A robot column has a status light all round, just under its top plate, and I need the window that the light shines through. The gap is 8 mm high. Below it lies a steel plate 252 mm square with 26 mm corner radii; above it is the column's top plate, 260 mm square. In the middle a 200 mm square steel spacer carries the whole clamp load of the robot, and the window must take none of it. An LED strip on the spacer's edge reaches out to 204 mm square. A foam seal, 3 mm thick when free, goes between window and top plate; it seals when squeezed by a quarter to a half. The light should show green. Workshop air, some coolant mist. 200 a year.

The window has to fill most of an 8 mm gap without ever being clamped. I make it 6 mm high: the foam is left with 2 mm, a third less than its free height, and the steel spacer stays the only hard stop.

It is one closed frame, laser-cut from green acrylic sheet, so no corner joint can leak or show as a dark line. Sheet thickness gives the height directly, and a laser needs no tool for 200 a year. The sheet must be extruded, which keeps within 5 %: 5.7 to 6.3 mm. Cast sheet may be 1 mm off either way, and would leave the foam anything from 1 mm, crushed, to 3 mm, loose. With 0.1 to 0.2 mm of glue under the window, extruded sheet leaves the foam 1.5 to 2.2 mm, a squeeze of 27 to 50 %. The laser leaves the edges of extruded sheet under tension, and glue or coolant mist would then craze them. So each frame is annealed before it is glued: two hours at 70 to 80 °C, lying flat, and cooled slowly.

The outside is 252 mm square with 26 mm corners, flush with the plate below, to which it is glued. The inside is 228 mm square. That leaves 12 mm of air to the LED strip, in which the light can spread, and a 12 mm wide band for the glue below and the foam above.

The model, in CadQuery:

```python
"""Diffuser. Lower than the spacer, so that it carries none of the clamp."""

import cadquery as cq

FOAM_GAP = 2
COLUMN = 260
COLUMN_CORNER = 30
LIGHT = 8
DIFFUSER = LIGHT - FOAM_GAP


def block(size, height, corner):
    """A square prism with rounded upright edges."""
    return cq.Workplane("XY").rect(size, size).extrude(height).edges("|Z").fillet(corner)


def frame_of(outer, inner, corner, height):
    return block(outer, height, corner).cut(block(inner, height, corner - (outer - inner) / 2))


height = DIFFUSER

result = frame_of(COLUMN - 8, COLUMN - 32, COLUMN_CORNER - 4, height)
```
